This arm carries one motor of a quadcopter, at the rear right and, turned half round, at the front left. Datum: amid the rotors, on the arm's underside; x left, y to the tail, z up, in mm.

- Motor: axis at (-112, 101), mounting face at z 18, four M3 screws on a 19 circle; its base has notches 8.6 wide, and a shaft clip needs a 9.6 hole.
- Below the motor lies a brace's eye, radius 14.8, top at z 13. Its neck, equally high and 15 wide, runs out under the leads to 19.5 from the motor's axis, and bulges on the outboard side to 13 from its middle. Four 6 mm sleeves, 10 long, dowel arm and eye together.
- The fuselage's socket spans x -2.8 to -22, y 91.8 to 105.2, from z 6.6 up, with M3 screws from below at (-11.5, 100.5) and (-17.5, 96.5).
- Thrust: 25 N upward.
- The arm must come off with the motor's leads still soldered; they leave toward the nose, 15° inboard, midway between two motor screws.
- 300 a year.

The thrust sets the root. At the outer screw the moment is 25 x 94.5 = 2,360 N mm. The tongue there is 13 x 11.4 mm, less a 4 mm insert hole, which gives 12 MPa even if the brace carries nothing. Printed PA12 stands about 45 MPa.

Outside the fuselage the arm is 18 mm deep and 12 mm wide, narrowing to about 10. Bending loads mainly its top and bottom, so the middle is opened into four truss bays with 2.8 mm chords and 2.2 mm diagonals. Powder printing makes these windows without supports. It is printed top down, which leaves the motor seat sharp.

The pad is 35 mm across and 5 mm thick over the brace's eye. Its bores are 5.9 mm, so the sleeves press in. Three lugs, 1.2 mm high, stand in the motor's notches and locate it. In the fourth direction a 7.6 mm slot runs out through the pad's edge, and the leads slip free through it.

The model, in CadQuery:

```python
"""Arm B."""

import math
import cadquery as cq

MOTOR_X, MOTOR_Y = 112, 101
DEPTH = 18  # of arms, braces and centre frame
GAP = 0.2  # between prints that go into each other
LEAD_IN, EDGE = 0.5, 0.8  # chamfers: on what goes into another piece, and along the frame's edges
M3_CLEAR = 3.4
INSERT_D, LONG_INSERT_L = 4, 5.7  # M3 heat-set inserts
PAD_R, PAD_RISE = 17.5, 3.5  # the pad's underside rises toward the tip
ARM_INNER, ARM_OUTER = [(22, 92.5), (75.3, 102.7)], [(110, 118.5), (22, 104.7)]
CROTCH, CROTCH_R = (79, 82), 21  # the round between arm and brace
CROTCH_SEAM = 86
ROOT_R = 6  # the round between arm and fuselage
ARM_TRUSS = (2.8, 2.2)
WINDOW_R = 1
ARM_BAYS = [(26, 41), (44, 60), (63, 79), (82, 93)]
ROOT_X, ROOT_Y, ROOT_Z = 3, (92, 105), 6.6  # the arm's tongue
ROOT_SCREWS = [(11.5, 100.5), (17.5, 96.5)]
EYE_R, EYE_TOP, EYE_VENT = 14.8, 13, 9.6  # the brace's eye under the motor pad
NECK = [(0, 0), (0, -7.5), (19.5, -7.5), (19.5, 7.5), (12, 13)]  # of the eye, along the leads; wider on the outboard side
LEAD_ANGLE, LEAD_SLOT = 255, 7.6  # where the leads leave the motor
SLEEVE_D = 6
LUG_R, LUG_L, LUG_H = 12.8, 4, 1.2  # three lugs stand in the notches of the motor's base
HALF_W = 22
MOTOR_BOLTS = 19
BASE_NOTCH = 8.6


def polar(r, angle, about=(0, 0)):
    return about[0] + r * math.cos(math.radians(angle)), about[1] + r * math.sin(math.radians(angle))


def truss(bays, chord, diagonal):
    """Two triangular windows a bay; the diagonals fall and rise in turn."""
    low, high = chord, DEPTH - chord
    windows = cq.Workplane("XZ", origin=(0, MOTOR_Y + PAD_R + 1, 0))
    for k, (a, b) in enumerate(bays):
        if k % 2:
            a, b = b, a
        slant = math.hypot(b - a, high - low) * diagonal / 2
        run, rise = math.copysign(slant / (high - low), b - a), slant / abs(b - a)
        windows = windows.polyline([(a + run, high), (b, high), (b, low + rise)]).close()
        windows = windows.polyline([(a, high - rise), (a, low), (b - run, low)]).close()
    return windows.extrude(MOTOR_Y + PAD_R + 1 - CROTCH_SEAM).edges("|Y").fillet(WINDOW_R)


MOTOR = (MOTOR_X, MOTOR_Y)
MOTOR_SCREWS = [polar(MOTOR_BOLTS / 2, LEAD_ANGLE + 45 + 90 * k, MOTOR) for k in range(4)]
LEAD_PLANE = cq.Plane(origin=(*MOTOR, 0), xDir=(*polar(1, LEAD_ANGLE), 0), normal=(0, 0, 1))


def arm_plan():
    points = [*ARM_INNER, (CROTCH[0], CROTCH_SEAM), (MOTOR_X, CROTCH_SEAM), *ARM_OUTER]
    return (
        cq.Sketch()
        .polygon([*points, points[0]])
        .push([MOTOR])
        .circle(PAD_R)
        .reset()
        .push([CROTCH])
        .circle(CROTCH_R, mode="s")
        .reset()
        .clean()
    )


def root_round():
    """Blends the arm's inner side into the fuselage."""
    x, y = ARM_INNER[0]
    slope = math.atan2(ARM_INNER[1][1] - y, ARM_INNER[1][0] - x)
    reach = ROOT_R + 1.2
    centre = (x + reach, y + reach * math.tan(slope) - ROOT_R / math.cos(slope))
    end = 90 + math.degrees(slope)
    return (
        cq.Workplane("XY")
        .moveTo(x, centre[1])
        .lineTo(centre[0] - ROOT_R, centre[1])
        .threePointArc(polar(ROOT_R, (180 + end) / 2, centre), polar(ROOT_R, end, centre))
        .lineTo(*polar(ROOT_R + 1, end, centre))
        .lineTo(x, y + 1)
        .close()
        .extrude(DEPTH)
    )


def make_arm_a():
    """The rear left and front right arm."""
    arm = cq.Workplane("XY").placeSketch(arm_plan()).extrude(DEPTH).union(root_round())
    arm = arm.cut(
        cq.Workplane("XY", origin=(HALF_W - 1, 0, 0)).box(1 + GAP, MOTOR_Y + PAD_R, DEPTH, centered=False)
    )
    arm = (
        arm.faces(">Z")
        .edges()
        .filter(lambda edge: edge.Center().x > HALF_W + 2 and edge.Center().y > CROTCH_SEAM + 1)
        .chamfer(EDGE)
    )

    tongue = (
        cq.Workplane("XY", origin=(ROOT_X, ROOT_Y[0], ROOT_Z))
        .box(HALF_W + 1 - ROOT_X, ROOT_Y[1] - ROOT_Y[0], DEPTH - ROOT_Z, centered=False)
        .faces("<Z")
        .edges()
        .chamfer(LEAD_IN)
    )
    arm = arm.union(tongue)

    run = MOTOR_X + PAD_R - 96
    underside = (
        cq.Workplane("XZ")
        .polyline([(96, 0), (96 + 2 * run, 0), (96 + 2 * run, 2 * PAD_RISE)])
        .close()
        .extrude(-(MOTOR_Y + PAD_R + 1))
    )
    arm = arm.cut(underside).cut(truss(ARM_BAYS, *ARM_TRUSS))

    leads = cq.Workplane(LEAD_PLANE)
    neck = leads.polyline(NECK).close().offset2D(GAP, "intersection").extrude(EYE_TOP)
    eye = cq.Workplane(LEAD_PLANE).circle(EYE_R + GAP).extrude(EYE_TOP).union(neck)
    arm = arm.cut(eye)

    # The lead slot is open, so that the arm comes off with the motor still wired
    slot = (
        cq.Workplane(LEAD_PLANE)
        .workplane(offset=EYE_TOP)
        .center(15.8, 0)
        .rect(12, LEAD_SLOT)
        .extrude(DEPTH - EYE_TOP)
        .edges("|Z")
        .fillet(1.5)
    )
    vent = cq.Workplane("XY", origin=(*MOTOR, EYE_TOP)).circle(EYE_VENT / 2).extrude(DEPTH - EYE_TOP)
    arm = arm.cut(slot).cut(vent)  # the vent clears the shaft's clip

    top = cq.Workplane("XY", origin=(0, 0, DEPTH))
    sleeve_d = SLEEVE_D - 0.1
    arm = arm.copyWorkplane(top).pushPoints(MOTOR_SCREWS).cskHole(sleeve_d, sleeve_d + 0.6, 90)

    lugs = (
        cq.Workplane(LEAD_PLANE)
        .workplane(offset=DEPTH)
        .polarArray(LUG_R, 90, 180, 3)
        .rect(LUG_L, BASE_NOTCH - 2 * GAP)
        .extrude(LUG_H)
        .edges("|Z")
        .fillet(1)
        .faces(">Z")
        .edges()
        .chamfer(LEAD_IN)
    )
    arm = arm.union(lugs)

    # The insert stops on a step; the narrower hole past it takes the melt, and lets the screw in from below.
    arm = arm.copyWorkplane(top).pushPoints(ROOT_SCREWS).cskHole(INSERT_D, INSERT_D + 0.6, 90, LONG_INSERT_L)
    return arm.copyWorkplane(top).pushPoints(ROOT_SCREWS).hole(M3_CLEAR)


result = make_arm_a().mirror("YZ")
```
